Please design the support under a delivery robot's cargo liner, a formed plastic box. One per robot, 60 a year.

Datum: the liner's underside, with the origin at its centre. That underside is 388 mm across and 448 mm along the robot, flat but for its rounded edges. Four posts stand below it at (±92, ±150), 19 mm across, with M6 threads in their tops; they will be cut to the height you need. Above each post the liner has a dimple 6 mm high, at least 18 mm wide.

The payload is 25 kg, spread over the liner's floor, with shocks of 3 g. Cables cross underneath from all sides, up to 8 mm below the datum. Other uprights stand in front and behind, with 517 mm between them. It's dry but may get damp. Two people lift the robot, so keep it light.

Only 8 mm is free above the cables, so ribs or folded edges would get in their way. A flat plate is left, and its thickness has to do the work.

I choose 5052-H32 sheet, 3 mm thick, 390 × 450 mm with corners of R35, which backs the whole liner floor. It weighs 1.4 kg.

Taken as a beam on posts 300 mm apart, with 75 mm overhangs, 750 N gives 14.1 N m in the middle. Over 390 × 3² / 6 = 585 mm³ that is 24 MPa, against a yield of about 190.

So it's more than strong enough; the sag sets its thickness. With E = 70 GPa the same beam dips 2 mm in the middle under 750 N. Across the robot the plate reaches 103 mm past the posts, and its sides dip about 1 mm more. That makes 3 mm, and 8 − 3 = 5 mm is free.

Sheet of 2.28 mm with six windows of 80 × 70 mm would be strong enough too, and about 0.5 kg lighter. But it dips about 9.5 mm with only 5.7 mm free, so in a 3 g shock it would strike the cables. In 3 mm sheet the windows would save only 0.26 kg, and the dip would be 4.2 mm in the middle and over 5 mm at the sides, so I leave them out.

Four 6.6 mm holes take M6 button-head screws, whose 3.3 mm heads hide in the liner's dimples. Everything is cut by laser in one go, with no bends.

CAD program (OpenSCAD, mm):

```openscad
// Cargo floor. Its underside is at z = 0; the liner stands on its top, so the brief's datum is at z = 3.

$fn = 96;

eps = 0.01;

clear_6 = 6.6;
cargo_floor = [390, 450, 3];  // so thick, and without windows, that a shock doesn't bend it down to the cables
corner_r = 35;
post_x = 92;
short_post_y = 150;

function both(x, y) = [for (sx = [1, -1], sy = [-1, 1]) [sx * x, sy * y]];

short_posts = both(post_x, short_post_y);

module rounded_rectangle(size, r) {
    offset(r = r, $fn = 192)
        square([size.x - 2 * r, size.y - 2 * r], center = true);
}

difference() {
    linear_extrude(height = cargo_floor.z)
        rounded_rectangle([cargo_floor.x, cargo_floor.y], corner_r);
    for (p = short_posts)
        translate([p.x, p.y, -eps])
            cylinder(d = clear_6, h = cargo_floor.z + 2 * eps);
}
```
